A toy robot's arm, turned by a child's hand through full circles and left where it stops. The same piece serves both sides, so 200,000 are needed a year.

Distances run outward along the shoulder's axis from the socket's face:

- Socket: a 5.2 mm bore, 3.5 mm deep, that closes round the arm in two halves.
- Behind it a rubber ring, 5 mm inside with a 1.5 mm cord, is to be squeezed to 1.25 mm. A fixed rib stands at −6.39.
- A wheel's rim comes within 11.3 mm of the axis, from 7.3 to 17.7 mm out. Nearer its hub the wheel's face bulges: 16.4 mm from the axis it stands 20.2 mm out.
- The head's underside is lowest 16 mm ahead of the axis: there it is 7.7 mm above the axis at 8 mm out, and 10.2 mm above at 15.
- The far end reads as an open robot hand, no more than 40 mm out.
- Pull 90 N, push 110 N; it must not snap or leave a sharp stump.
- It touches ABS for years.

A stiff arm this thin would snap under that push, so it is solid TPU, which bends and has no plasticiser to attack the ABS.

The halves of the socket close on a 5 mm neck, and an 8.4 mm flange behind it can't pass the bore. The flange is 1.6 mm thick: with the ring at 1.25 mm it fills the space up to the rib, which also takes a push. A 90 N pull puts 90/19.6 = 4.6 MPa in the neck.

The shank leaves the shoulder at 16.5 degrees. That lets the arm read as raised or lowered, and it still passes over the wheel with about 2 mm to spare and under the head. It steps from 6.3 to 7.3 mm and then tapers.

The hand is a claw 12.2 mm across and 14.5 long, with an 8 mm bore and a 6 mm mouth. Its bore and outside slope both ways from the middle, where the mould parts.

The model, in FreeCAD:

```python
"""Arm. x runs outward along the shoulder's axis from the socket's face; the claw's bore lies along z. The friction ring presses the flange on the body's thrust rib."""

import FreeCAD as App
import Part
from FreeCAD import Vector
from math import cos, radians, sin, tan

WALL = 1.6
GAP = 0.15
DRAFT = 1
SIDES = (1, -1)  # up and down along z from the claw's middle
SHOULDER_DEPTH = 3.5
UPPER_ARM_D, FOREARM_D, FOREARM_TAPER, ARM_STEP, ARM_BEND, ARM_KNEE = 6.3, 7.3, 1.7, 9, 16.5, -2
CLAW_X, CLAW_D, CLAW_BORE, CLAW_MOUTH, CLAW_LENGTH = 29, 12.2, 8, 6, 14.5
CLAW_Z = (CLAW_X - ARM_KNEE) * tan(radians(ARM_BEND))
ARM_NECK = 5
ARM_FLANGE_D = 8.4
RING_SQUEEZED = 1.25


def cone(d, start, end, draft):
    """A round post or core pin, d across at start, that narrows toward end."""
    way = end - start
    if not draft:
        return Part.makeCylinder(d / 2, way.Length, start, way)
    return Part.makeCone(d / 2, d / 2 - way.Length * tan(radians(draft)), way.Length, start, way)


def rectangle(x1, x2, width, z):
    """A closed rectangular wire square to z, centred on y = 0."""
    y = width / 2
    return Part.makePolygon([Vector(x1, -y, z), Vector(x2, -y, z), Vector(x2, y, z), Vector(x1, y, z), Vector(x1, -y, z)])


knee, way = Vector(ARM_KNEE, 0, 0), Vector(cos(radians(ARM_BEND)), 0, sin(radians(ARM_BEND)))
groove, lean = -SHOULDER_DEPTH - RING_SQUEEZED, CLAW_LENGTH / 2 * tan(radians(DRAFT))
claw_origin = Vector(CLAW_X, 0, CLAW_Z)

arm = cone(UPPER_ARM_D, knee, knee + way * ARM_STEP, 0).multiFuse([
    Part.makeCone(UPPER_ARM_D / 2, FOREARM_D / 2, 0.2, knee + way * ARM_STEP, way),
    cone(FOREARM_D, knee + way * (ARM_STEP + 0.2), knee + way * (CLAW_X - ARM_KNEE - 2), FOREARM_TAPER),
])
arm = arm.cut(Part.makeBox(20, 20, 20, Vector(GAP - 20, -10, -10)))

neck = cone(ARM_NECK, Vector(1, 0, 0), Vector(groove, 0, 0), 0)
flange = cone(ARM_FLANGE_D, Vector(groove, 0, 0), Vector(groove - WALL, 0, 0), 0)

# The claw is widest at its middle; its two end rims are rounded
lower = Part.makeCone(CLAW_D / 2 - lean, CLAW_D / 2, CLAW_LENGTH / 2, claw_origin - Vector(0, 0, CLAW_LENGTH / 2))
upper = Part.makeCone(CLAW_D / 2, CLAW_D / 2 - lean, CLAW_LENGTH / 2, claw_origin)
claw = lower.fuse(upper).removeSplitter()
rims = [e for e in claw.Edges if abs(abs(e.CenterOfMass.z - CLAW_Z) - CLAW_LENGTH / 2) < 0.01]
claw = claw.makeFillet(1, rims)

arm = arm.multiFuse([neck, flange, claw]).removeSplitter()

spread = CLAW_LENGTH * tan(radians(DRAFT))
for s in SIDES:
    arm = arm.cut(cone(CLAW_BORE, claw_origin, claw_origin + Vector(0, 0, s * CLAW_LENGTH), -DRAFT))
    mouth = Part.makeLoft([
        rectangle(CLAW_X, CLAW_X + 10, CLAW_MOUTH, CLAW_Z),
        rectangle(CLAW_X - spread, CLAW_X + 10 + spread, CLAW_MOUTH + 2 * spread, CLAW_Z + s * CLAW_LENGTH),
    ], True, True)
    arm = arm.cut(mouth)

result = arm.removeSplitter()
Part.show(result)
```
